We need the member that braces each rear column of a wheeled rehabilitation frame from behind. It joins two 40 mm square steel tubes: the flat rear face of the column, and the flat top of the base rail, 170 mm above the floor.

Measure from the column's rear face. The base rail runs back to 205 mm and has a 6 mm vent hole in its top at 170 mm, which must open into your part. The top of your upper run is to lie 906 mm above the floor. On the left side a switch pad, 32 mm wide, is welded along that top from 11 to 101 mm.

When the user leans forward, the column pulls your part forward with up to 370 N at about 890 mm. Indoor use, wiped with disinfectant. 400 a year.

One bent tube does this with two welds; a mitred corner would add a third, and a sharp edge at hip height. I use S235 round tube, 32 × 2 mm, bent on a mandrel so that the thin wall doesn't fold.

The bend has a centreline radius of 64 mm, twice the diameter. It leaves 170 − 64 = 106 mm straight behind the column, so the switch pad, which ends at 101, sits wholly on straight tube. The upright's axis stands at 170 mm, over the vent hole, which lets out the welding gas.

Both ends meet flat faces, so they are cut square and need no notch. As a check I let the post take the whole pull alone, as a cantilever from the base rail: 370 N × 720 mm = 266 N m. With a section modulus of 1,331 mm³ that is 200 MPa, below the 235 MPa yield. In the frame the column shares it.

The part in build123d (millimetres):

```python
"""Rear post. y runs rearward, and the column's rear face is at y = 825; z runs up from the floor."""

import math
from build123d import *

SQUARE = 40
ROUND, ROUND_WALL, BEND_R = 32, 2, 64
BASE_Z = 150
BASE_TOP = BASE_Z + SQUARE / 2
RAIL_Z = 890
REAR_POST_Y = 995
COLUMN_Y = 805
COLUMN_REAR = COLUMN_Y + SQUARE / 2


def edges_through(corners, closed=False):
    """Lines through corners (x, y), with an arc at each corner that names a radius (x, y, r)."""
    points, runs = [Vector(*c[:2]) for c in corners], []
    for k, (corner, here) in enumerate(zip(corners, points)):
        if len(corner) < 3:
            runs.append([here])
            continue
        back, on = (points[k - 1] - here).normalized(), (points[(k + 1) % len(points)] - here).normalized()
        half = math.radians(back.get_angle(on)) / 2
        cut = corner[2] / math.tan(half)
        runs.append([here + back * cut, here + (back + on).normalized() * corner[2] * (1 / math.sin(half) - 1), here + on * cut])
    edges = []
    for run, after in zip(runs, runs[1:] + [runs[0] if closed else None]):
        if len(run) == 3:
            edges.append(Edge.make_three_point_arc(*run))
        if after and (after[0] - run[-1]).length > 1e-6:
            edges.append(Edge.make_line(run[-1], after[0]))
    return edges


def bent_tube(corners, d, wall):
    """A tube along corners (y, z) in the plane x = 0."""
    path = Plane.YZ * Wire(edges_through(corners))
    start = Plane(path @ 0, x_dir=(1, 0, 0), z_dir=path % 0)
    sweep(start * Face(Wire.make_circle(d / 2), [Wire.make_circle(d / 2 - wall)]), path)


REAR_POST = [(REAR_POST_Y, BASE_TOP), (REAR_POST_Y, RAIL_Z, BEND_R), (COLUMN_REAR, RAIL_Z)]

with BuildPart() as tube:
    bent_tube(REAR_POST, ROUND, ROUND_WALL)

result = tube.part
```
